Please design the shell of the suction plate on a vacuum lifter for porous boards. It must lie within a 1,080 x 680 mm outline and leave at least 0.55 m² inside a 20 mm seal that runs round its rim.

Datum: centre of the deck's top, x along the length, y to the rear. The board lies 68 mm below; the seals under the rim need at least 16 mm of that. Six ribs at 180 mm pitch are welded under the deck. A valve draws air at (-180, 230) through a 47 mm port in a 110 mm square pad. A filter cartridge, 140 mm outside and 81 mm bore, stands at (-390, 230) under a cover of 170 mm bore. Dusty air must rise outside the cartridge; clean air returns down its bore into a duct, 70 mm wide and 25 mm deep, that runs under the deck to the valve. Gauge and switch tap the vacuum at (250, 120) and (228, -105). Suction reaches 200 mbar. The shell must be airtight. We build 150 a year.

A shallow pan, open downwards, gives deck and rim in one piece. I cut it from 2.5 mm S235 and fold four walls, so only the corners need airtight welds. Between ribs the deck sees 0.02 x 180² / 12 = 54 N·mm per mm, or 52 MPa.

At 1,000 x 675 mm outside, 960 x 635 mm stay clear inside the seal: 0.61 m². The rim is 50 mm deep, which leaves 18 mm for the seals and room for the duct above them.

Two 56 mm holes serve valve and filter. They are wider than the pad's port, so a weld can run round inside the hole. Five curved slots, 10 mm wide on a 77 mm radius, bring dusty air up between cartridge and cover. Together they open about 3,200 mm², more than the 2,460 mm² of one 56 mm hole, and they leave the duct's side free. Two 8 mm holes serve the tappings. Powder coating follows welding.

The model, in CadQuery:

```python
"""Suction box."""

from math import cos, radians, sin
import cadquery as cq

PLATE_L = 1000
PLATE_W = 675
RIM_H = 50
SHEET_T, SHEET_R, CORNER_GAP = 2.5, 2.5, 0.25
TAPPING_D = 8
SWITCH_AT, GAUGE_TAP_AT = (228, -105), (250, 120)  # vacuum switch, and the gauge's tapping
VALVE_AT = (-180, 230)
DECK_PORT = 56
FILTER_AT = (-390, VALVE_AT[1])
SLOT_R, SLOT_W, SLOT_ARC, SLOT_PITCH, SLOTS = 77, 10, 42, 58, 5


def row(count, pitch):
    return [(k - (count - 1) / 2) * pitch for k in range(count)]


def channel(length, width, depth, t, r):
    """A sheet along X with two walls folded up, t thick, r inside each bend."""
    outer = cq.Workplane("XY").box(length, width, depth, centered=(True, True, False)).edges("|X and <Z").fillet(r + t)
    inner = (
        cq.Workplane("XY", origin=(0, 0, t))
        .box(length, width - 2 * t, depth, centered=(True, True, False))
        .edges("|X and <Z")
        .fillet(r)
    )
    return outer.cut(inner)


def tray(length, width, depth, t, r):
    """A pan on z = 0 with four walls folded up."""
    # the welds that fill each corner's gap and bend relief are not drawn
    bend = r + t
    walls = cq.Workplane("XY", origin=(0, 0, bend))
    side_walls = (
        walls.pushPoints([(0, -(width - t) / 2), (0, (width - t) / 2)])
        .rect(length, t)
        .extrude(depth - bend)
    )
    end_walls = (
        walls.pushPoints([(-(length - t) / 2, 0), ((length - t) / 2, 0)])
        .rect(t, width - 2 * t - 2 * CORNER_GAP)
        .extrude(depth - bend)
    )
    return (
        channel(length - 2 * bend, width, depth, t, r)
        .union(channel(width - 2 * bend, length, depth, t, r).rotate((0, 0, 0), (0, 0, 1), 90))
        .union(side_walls)
        .union(end_walls)
    )


def stop_slot(radius, width, swing):
    """A cutter for a curved slot with round ends, whose centres lie swing degrees apart, middle on +X."""
    a = radians(swing / 2)
    r_out, r_in = radius + width / 2, radius - width / 2
    start = (r_out * cos(a), -r_out * sin(a))
    return (
        cq.Workplane("XY")
        .moveTo(*start)
        .threePointArc((r_out, 0), (r_out * cos(a), r_out * sin(a)))
        .tangentArcPoint((r_in * cos(a), r_in * sin(a)), relative=False)
        .threePointArc((r_in, 0), (r_in * cos(a), -r_in * sin(a)))
        .tangentArcPoint(start, relative=False)
        .close()
        .extrude(RIM_H, both=True)
    )


def discs(d, points):
    return cq.Workplane("XY").pushPoints(points).circle(d / 2).extrude(RIM_H, both=True)


part = tray(PLATE_L, PLATE_W, RIM_H, SHEET_T, SHEET_R).mirror("XY")
part = part.cut(discs(DECK_PORT, [VALVE_AT, FILTER_AT]))  # wider than the pad's port, for a seam that shuts off the pad's screw holes
for k in row(SLOTS, SLOT_PITCH):  # round the cartridge, clear of the duct
    slot = stop_slot(SLOT_R, SLOT_W, SLOT_ARC).rotate((0, 0, 0), (0, 0, 1), 180 + k)
    part = part.cut(slot.translate((*FILTER_AT, 0)))
part = part.cut(discs(TAPPING_D, [SWITCH_AT, GAUGE_TAP_AT]))

result = part
```
